We need the two fore-and-aft members of a spraying drone's centre frame, 1,000 a year. Each joins two cast crossbeams whose facing walls are 500 mm apart. From each wall a tongue 8 mm thick and 95.4 mm high reaches 115 mm toward the other. It has M6 threads 12, 42, 72 and 102 mm from the wall, 36 mm above and below its mid-height, entered from outboard.

A lid lies 50 mm above the tongues' mid-height, screwed down 13 mm inboard of their outer faces, at mid-length and 120 mm either side. Two battery guides stand with their backs 28 mm inboard of those faces, 100 mm either side of mid-length, each with screws 5 mm below and 38 mm above mid-height. Lift from the arms bends the member upward with about 600 N m in hover and 1,000 N m in a hard pull-up. It gets wet with spray.

The tongues want to be enclosed, so a box tube that slides over them does the job without any end fittings. I use 6061-T6 tube, 30 × 100 mm with a 2 mm wall, sawn to 500 mm, drilled in a jig and painted. The inside is 96 mm high, which leaves 0.3 mm above and below the tongue for adhesive. The outer wall lies flat on the tongue, and the inner wall meets the guides' backs.

The height carries the load. The section modulus is 11,700 mm³, so 1,000 N m gives about 86 MPa before the holes, well inside what 6061-T6 stands. Sixteen 6.6 mm clearance holes go through the outer wall only. The guides and the lid take thread-cutting screws in 3.3 mm holes, four in the inner wall and three on top, so nothing has to be tapped in thin sheet.

The model, in CadQuery:

```python
"""Side beam. The origin is the tube's centre: mid-length, the tongues' mid-height, and 13 mm inboard of their outer faces. +X points outboard, +Z up."""

import cadquery as cq

BOTH = (-1, 1)
CLEAR = {3: 3.4, 4: 4.5, 5: 5.5, 6: 6.6, 8: 9}
FRAME_TOP = 49
BEAM_IN = 250
SIDE_X = 185
SIDE_BEAM = (30, 100, 2)
SIDE_Z = FRAME_TOP - SIDE_BEAM[1] / 2
SIDE_SCREWS = [(y, SIDE_Z + z) for y in (148, 178, 208, 238) for z in (-36, 36)]
PLATE_SCREWS = [(s * SIDE_X, y) for s in BOTH for y in (-120, 0, 120)]
GUIDE_Y = 100
GUIDE_SCREWS = (-5, 38)


def box_tube(width, height, wall, half):
    return (
        cq.Workplane("XZ")
        .rect(width, height)
        .rect(width - 2 * wall, height - 2 * wall)
        .extrude(half, both=True)
    )


width, height, wall = SIDE_BEAM

beam = box_tube(*SIDE_BEAM, BEAM_IN)
beam = (
    beam.copyWorkplane(cq.Workplane("YZ", origin=(width / 2, 0, 0)))
    .pushPoints([(e * y, z - SIDE_Z) for e in BOTH for y, z in SIDE_SCREWS])
    .circle(CLEAR[6] / 2)
    .cutBlind(-wall)
)
beam = (
    beam.copyWorkplane(cq.Workplane("YZ", origin=(-width / 2, 0, 0)))
    .pushPoints([(e * GUIDE_Y, z) for e in BOTH for z in GUIDE_SCREWS])
    .circle(3.3 / 2)
    .cutBlind(wall)
)
beam = (
    beam.copyWorkplane(cq.Workplane("XY", origin=(0, 0, height / 2)))
    .pushPoints([(0, y) for x, y in PLATE_SCREWS if x > 0])
    .circle(3.3 / 2)
    .cutBlind(-wall)
)

result = beam
```
